We need the insulation for a bent copper link that bridges two device terminals at 230/400 V AC.

Take the forks' underside as z 0, and the mid-plane and mid-length of the upright spine as y 0 and x 0. Sizes in mm.

- Spine: 1.5 thick, top at z 11.9. It is 31.4 long over its top 6 and 29.8 below.
- Forks: two, each 12 wide and 1.5 thick, centred at x ±8.9 and pointing to -y. The bends have a 1.2 inner and 2.7 outer radius.
- Device housings: flat face at y -2.1, which the cover should meet.
- Room: up to 5 out from that face and 16 high. Links repeat every 35.6, and each can shift 0.2 sideways.

It must resist a 20 N pull, pass 2,500 V AC, be V-0, hold its shape at 85 °C and keep fingers off the bends. Quantity: 200,000 a year, at low cost.

A cap closed on top and at both ends does this in one moulding. V-0 polycarbonate stays stiff at 85 °C.

From the spine's face to the housings there is 1.35 mm, split at the mouth into a 0.25 mm gap and a 1.1 mm wall. At 35 mm long, neighbouring caps still clear each other when both links shift.

The pocket needs draft, so it can't grip a parallel spine evenly. Six straight ribs do, each crushed by 0.04 mm. One notch passes both forks. A 0.4 mm chamfer on its inner edge clears the bends, which a square edge would hit.

Barbs would need forcing off the core, or windows that bare the copper. Instead the rear wall is moulded straight, then hot-rolled 65 degrees round the bends once the spine is in. It reaches 1.4 mm under the copper, which locks the cap and shields the bends. The end walls' R4 heels stop the forming shoe.

The part in FreeCAD (millimetres):

```python
"""Cover. A flat cap round the z axis, open below, with its notch toward -y; as fitted, or as moulded.

Here z 0 is the cover's lower edge, 1 mm below the forks' underside.
"""

import math

import FreeCAD as App
import Part
from FreeCAD import Vector

LENGTH = 35
HEIGHT = 14
COVER_T = 4.2
CORNER_R = 1.4
TOP_R = 1.2
HEEL_R = 4  # lower rear edge; it follows the bends
NOTCH_H = 2.8
END_WALL = 1.5
WALL = 1.1  # front, rear and roof
POCKET_R = 0.4  # upright corners
ROOF_R = 0.1  # leaves a flat seat for the spine
LEAD_IN = 0.4
DRAFT = 0.5  # degrees
LIP_WRAP = 65  # degrees that the rear wall runs round the heel, under the bends
RIB_PITCH = 24
RIB_H = 0.5  # from its axis in the wall to its crest
RIB_Z = 5  # lower end of the crest
RIB_LEAD, RIB_TAPER = 1, 15  # length and degrees of the ramp below it
CRUSH = 0.04  # of each crest by the spine
COPPER_T = 1.5
FORK_Z = 1  # the cover stands this far past the forks' underside
BEND_R = 1.2
SPINE_L = 31.4  # over the ears that locate it between the end walls
SPINE_TOP = HEIGHT - WALL
BEND_Y, BEND_Z = -COPPER_T / 2 - BEND_R, FORK_Z + COPPER_T + BEND_R  # axis of the bend
HEEL_Y = COVER_T / 2 - HEEL_R * (1 + math.tan(math.radians(DRAFT)))  # axis of the heel
POCKET_L = LENGTH - 2 * END_WALL
POCKET_T = COVER_T - 2 * WALL
LIP_L = POCKET_L - 2 * POCKET_R
swaged = True


def drafted_block(length, width, radius, height):
    """Block on the XY plane with rounded upright corners, its sides leaning in by DRAFT."""
    inset = height * math.tan(math.radians(DRAFT))
    x, y = length / 2 - radius, width / 2 - radius
    centres = [Vector(x, y, 0), Vector(-x, y, 0), Vector(-x, -y, 0), Vector(x, -y, 0)]
    outward = [Vector(1, 0, 0), Vector(0, 1, 0), Vector(-1, 0, 0), Vector(0, -1, 0)]
    sides = []
    for i, centre in enumerate(centres):
        previous = centres[i - 1]
        low = outward[i] * radius
        high = outward[i] * (radius - inset) + Vector(0, 0, height)
        sides.append(Part.Face(Part.makePolygon(
            [previous + low, centre + low, centre + high, previous + high, previous + low])))
        sides.append(Part.makeLine(centre + low, centre + high).revolve(centre, Vector(0, 0, 1), 90))
    ends = []
    for z in (0, height):
        edges = [e for f in sides for e in f.Edges if abs(e.CenterOfMass.z - z) < 1e-4]
        ends.append(Part.Face(Part.Wire(edges)))
    return Part.Solid(Part.Shell(sides + ends))


def heel_arc(radius, wrap):
    """Arc round the heel's axis in the YZ plane, from wrap degrees below the +y direction up to it."""
    points = []
    for angle in (wrap, wrap / 2, 0):
        a = math.radians(angle)
        points.append(Vector(0, HEEL_Y + radius * math.cos(a), HEEL_R - radius * math.sin(a)))
    return Part.Arc(*points).toShape()


def square(radius, z):
    """Square outline round the z axis, with its corners on the x and y axes."""
    return Part.makePolygon([Vector(radius, 0, z), Vector(0, radius, z), Vector(-radius, 0, z),
                             Vector(0, -radius, z), Vector(radius, 0, z)])


# Body
cover = drafted_block(LENGTH, COVER_T, CORNER_R, HEIGHT)
cover = cover.makeFillet(TOP_R, [e for e in cover.Edges if e.CenterOfMass.z > HEIGHT - 0.01])

# Pocket, whose roof stops on the spine
pocket = drafted_block(POCKET_L, POCKET_T, POCKET_R, SPINE_TOP)
pocket = pocket.makeFillet(ROOF_R, [e for e in pocket.Edges if e.CenterOfMass.z > SPINE_TOP - 0.01])
cover = cover.cut(pocket)

# Notch through which both forks leave
notch_top = POCKET_L / 2 - NOTCH_H * math.tan(math.radians(DRAFT))
notch = Part.Face(Part.makePolygon([
    Vector(-POCKET_L / 2, 0, 0), Vector(POCKET_L / 2, 0, 0),
    Vector(notch_top, 0, NOTCH_H), Vector(-notch_top, 0, NOTCH_H),
    Vector(-POCKET_L / 2, 0, 0),
])).extrude(Vector(0, -COVER_T, 0))
cover = cover.cut(notch).removeSplitter()

# Lead-ins inside both broad walls; the front one also clears the bends
for y, z in ((LEAD_IN - POCKET_T / 2, NOTCH_H), (POCKET_T / 2 - LEAD_IN, 0)):
    r = 2 * LEAD_IN
    x = -LIP_L / 2
    lead_in = Part.Face(Part.makePolygon([
        Vector(x, y + r, z), Vector(x, y, z + r), Vector(x, y - r, z), Vector(x, y, z - r), Vector(x, y + r, z),
    ])).extrude(Vector(LIP_L, 0, 0))
    cover = cover.cut(lead_in)
cover = cover.removeSplitter()

# Rounded heel: moulded on the end walls, swaged between them
arc = heel_arc(HEEL_R, 90)
corner = Part.makePolygon([
    arc.Vertexes[-1].Point,
    Vector(0, HEEL_Y + COVER_T, HEEL_R),
    Vector(0, HEEL_Y + COVER_T, 0),
    arc.Vertexes[0].Point,
])
heel_l = LENGTH if swaged else LENGTH - LIP_L
heel = Part.Face(Part.Wire([arc] + corner.Edges)).extrude(Vector(heel_l, 0, 0))
for x in (-LENGTH / 2, LENGTH / 2):
    cover = cover.cut(heel.translated(Vector(x - heel_l / 2, 0, 0)))
cover = cover.removeSplitter()

# Lip: the rear wall is hot-swaged onto the bends, shields them and locks the cover on
if swaged:
    outer = heel_arc(HEEL_R, LIP_WRAP)
    inner = heel_arc(HEEL_R - WALL, LIP_WRAP)
    lip = Part.Face(Part.Wire([
        outer,
        Part.makeLine(outer.Vertexes[-1].Point, inner.Vertexes[-1].Point),
        inner,
        Part.makeLine(inner.Vertexes[0].Point, outer.Vertexes[0].Point),
    ])).extrude(Vector(POCKET_L, 0, 0))
    lip.translate(Vector(-POCKET_L / 2, 0, 0))
    bend = Part.makeCylinder(BEND_R + COPPER_T, LENGTH, Vector(-LENGTH / 2, BEND_Y, BEND_Z), Vector(1, 0, 0))
    cover = cover.fuse(lip.cut(bend)).removeSplitter()

# Crush ribs, which hold the spine without play
spread = 2 * (RIB_H - CRUSH)
ramp_end = RIB_H - RIB_LEAD * math.tan(math.radians(RIB_TAPER)) * math.sqrt(2)
crest = Part.Face(square(RIB_H, RIB_Z)).extrude(Vector(0, 0, SPINE_TOP - RIB_Z))
ramp = Part.makeLoft([square(RIB_H, RIB_Z), square(ramp_end, RIB_Z - RIB_LEAD)], True, True)
places = [Vector(x, y, 0)
          for x in (-RIB_PITCH / 2, RIB_PITCH / 2)
          for y in (-(COPPER_T + spread) / 2, (COPPER_T + spread) / 2)]
places += [Vector(x, 0, 0) for x in (-(SPINE_L + spread) / 2, (SPINE_L + spread) / 2)]
cover = cover.multiFuse([crest.translated(p) for p in places]).removeSplitter()
cover = cover.multiFuse([ramp.translated(p) for p in places]).removeSplitter()

result = cover
Part.show(result)
```
